- One of the crossed arms in a scissor lift that raises a crawler's camera platform; it swings between 11° and 50° from the deck.
- Three pivots in line: one in the middle, one 158 mm to each side. Each turns in a flanged plain bush, 10.06 mm outside, pressed into the arm and 4.66 mm long under its flange.
- Sideways there are 6.9 mm between the neighbouring arm and the rail; a 1 mm bush flange stands on each side of the arm.
- The lower pivot is 11 mm above the deck. The upper one is 12.5 mm under the platform's floor.
- Worst load, with the crawler hanging from the folded lift and its weight taken as evenly shared: 113 N vertically at each end, and 1.16 kN lengthwise in the upper half.
- Splashed with sewage, hosed down. 400 needed a year.

A flat bar with three holes is enough, so I laser cut it from 4.76 mm 304 and ream the holes to 10 mm in one jig, which keeps the pivots in line. That thickness fills the gap between the bush flanges with a little play.

The ends have a radius of 9.5 mm. This leaves 1.5 mm over the deck and 3 mm under the platform, with 4.5 mm of metal round each hole. From there the arm widens to 22 mm within 30 mm of the pivot, because bending grows towards the middle. At the centre it reaches 112.5 N × 155 mm = 17.4 N m, just where the hole is, so a boss of 15 mm radius makes up for it: about 37 MPa there, lengthwise force included. The plain 22 mm section beside the boss sees some 50 MPa with the lengthwise force added. The boss runs into the edges with 15 mm fillets.

The model, in CadQuery:

```python
"""Outer arm."""

import cadquery as cq

ARM_L = 316
ARM_T, ARM_W, ARM_END_R, ARM_BOSS_R = 4.76, 22, 9.5, 15
BUSH_D = 10

end, half = ARM_L / 2, ARM_W / 2

arm = (
    cq.Workplane("XY")
    .moveTo(-end, ARM_END_R)
    .lineTo(30 - end, half)
    .lineTo(end - 30, half)
    .lineTo(end, ARM_END_R)
    .threePointArc((end + ARM_END_R, 0), (end, -ARM_END_R))
    .lineTo(end - 30, -half)
    .lineTo(30 - end, -half)
    .lineTo(-end, -ARM_END_R)
    .threePointArc((-end - ARM_END_R, 0), (-end, ARM_END_R))
    .close()
    .extrude(ARM_T)
)
boss = cq.Workplane("XY").circle(ARM_BOSS_R).extrude(ARM_T)

result = (
    arm.union(boss)
    .edges("|Z")
    .filter(lambda e: 1 < abs(e.Center().x) < ARM_BOSS_R and abs(e.Center().y) > 1)
    .fillet(15)
    .faces(">Z")
    .workplane(origin=(0, 0, ARM_T))
    .pushPoints([(k * ARM_L / 2, 0) for k in (-1, 0, 1)])
    .hole(BUSH_D)
)
```
